Under a cargo drone's battery tray hangs a deck for the camera, the radios and the top of a 340 x 200 mm cargo box; from the drone's axis, nose toward -y, its six M4 hangers stand at x = ±86 and y = -78, -22 and 128. The camera's four dampers snap into 8 mm holes in sheet about 2 mm thick, at x = ±26 and y = -163 and -111, with a 25 mm grommet for its leads between them; a 220 g radio takes M3 screws at x = -90 and -70, y = -128 and -88, and three small units take M3 pairs 30 mm apart, centred at x = -58, 0 and 58, y = -62. The box, centred at y = 53, is strapped up with 320 N against rubber pads at the four rear hangers, between M4 buffers at x = ±29, y = -54.5 and 160.5. Outdoor use, 50 a year.

The straps carry the cargo, not this deck. The box presses upward, up to 80 N at each pad, and each pad lies round a hanger's screw, with its middle 12 mm inboard of it. That bends the sheet with 80 x 12 = 960 N mm. If only a strip as wide as the pad, 30 mm, takes this, the stress at 1.9 mm thickness is 53 MPa, a fifth of what 6061-T6 yields at. Besides this the deck bears only a camera and some radios, well under 2 kg.

A flat sheet of 6061-T6, 1.9 mm thick, is enough, and also suits the dampers' necks. It is laser-cut, which puts every hole in place in one operation, and anodised against the weather.

The outline is 192 mm wide, so the hangers at ±86 mm have nearly 8 mm of metal outside their holes. It narrows to 76 mm at the nose, where only the dampers need support, and ends 12 mm beyond the centres of their front holes.

Nothing is fixed in the middle of the cargo area. A window of 130 x 112 mm there saves about 73 g and leaves a 31 mm strip along each side. Its corners are rounded to 20 mm, which keeps metal near the pads.

The part in CadQuery (millimetres):

```python
"""Payload deck."""

import cadquery as cq

CLEAR = {2.2: 2.6, 2.5: 2.9, 3: 3.4, 4: 4.5}  # clearance holes
THIN = 1.9
LEAD_HOLE_D = 25
STOP_D = 15
CARGO_Y = 53
CARGO_L = 200
CARGO_PADS = (CARGO_Y - 75, CARGO_Y + 75)
CARGO_STOPS = [(x, CARGO_Y + s * (CARGO_L + STOP_D) / 2) for s in (-1, 1) for x in (-29, 29)]  # before and behind the box; they keep it 17 from the gimbal's sweep
HANGER_X = 86
HANGERS = [(x, y) for x in (-HANGER_X, HANGER_X) for y in (-78, *CARGO_PADS)]
LOAD_HALF, LOAD_NOSE, LOAD_FRONT, LOAD_SHOULDER = 96, 38, -175, -138
LOAD_HIP, LOAD_BACK, LOAD_WINDOW = 146, 171, (130, 112)
RADIO_AT = (-80, -108)
RADIO_SCREWS = [(x, y) for x in (-10, 10) for y in (-20, 20)]
UNIT_X = 58
UNIT_Y = -62
UNIT_SCREW = 15
TELEMETRY_AT, DRIVER_AT, RECEIVER_AT = ((s * UNIT_X, UNIT_Y) for s in (-1, 0, 1))
GIMBAL_AT = (0, -137)
DAMPER_XY = 26
DAMPER_NECK = 8


def square(half):
    return [(x, y) for x in (-half, half) for y in (-half, half)]


DAMPERS = [(GIMBAL_AT[0] + x, GIMBAL_AT[1] + y) for x, y in square(DAMPER_XY)]
RADIO_HOLES = [(RADIO_AT[0] + x, RADIO_AT[1] + y) for x, y in RADIO_SCREWS]
UNIT_HOLES = [(x + s * UNIT_SCREW, y) for x, y in (RECEIVER_AT, TELEMETRY_AT, DRIVER_AT) for s in (-1, 1)]

side = [(LOAD_NOSE, LOAD_FRONT), (LOAD_HALF, LOAD_SHOULDER), (LOAD_HALF, LOAD_HIP), (LOAD_NOSE, LOAD_BACK)]
window = (
    cq.Workplane("XY", origin=(0, CARGO_Y, 0))
    .rect(*LOAD_WINDOW)
    .extrude(THIN)
    .edges("|Z")
    .fillet(20)
)
deck = (
    cq.Workplane("XY")
    .polyline(side + [(-x, y) for x, y in side[::-1]])
    .close()
    .extrude(THIN)
    .edges("|Z")
    .fillet(8)
    .faces(">Z")
    .workplane(origin=(0, 0, 0))
    .pushPoints(HANGERS + CARGO_STOPS)
    .hole(CLEAR[4])
    .pushPoints(RADIO_HOLES + UNIT_HOLES)
    .hole(CLEAR[3])
    .pushPoints(DAMPERS)
    .hole(DAMPER_NECK)
    .pushPoints([GIMBAL_AT])
    .hole(LEAD_HOLE_D)
    .cut(window)  # lightening
)

result = deck
```
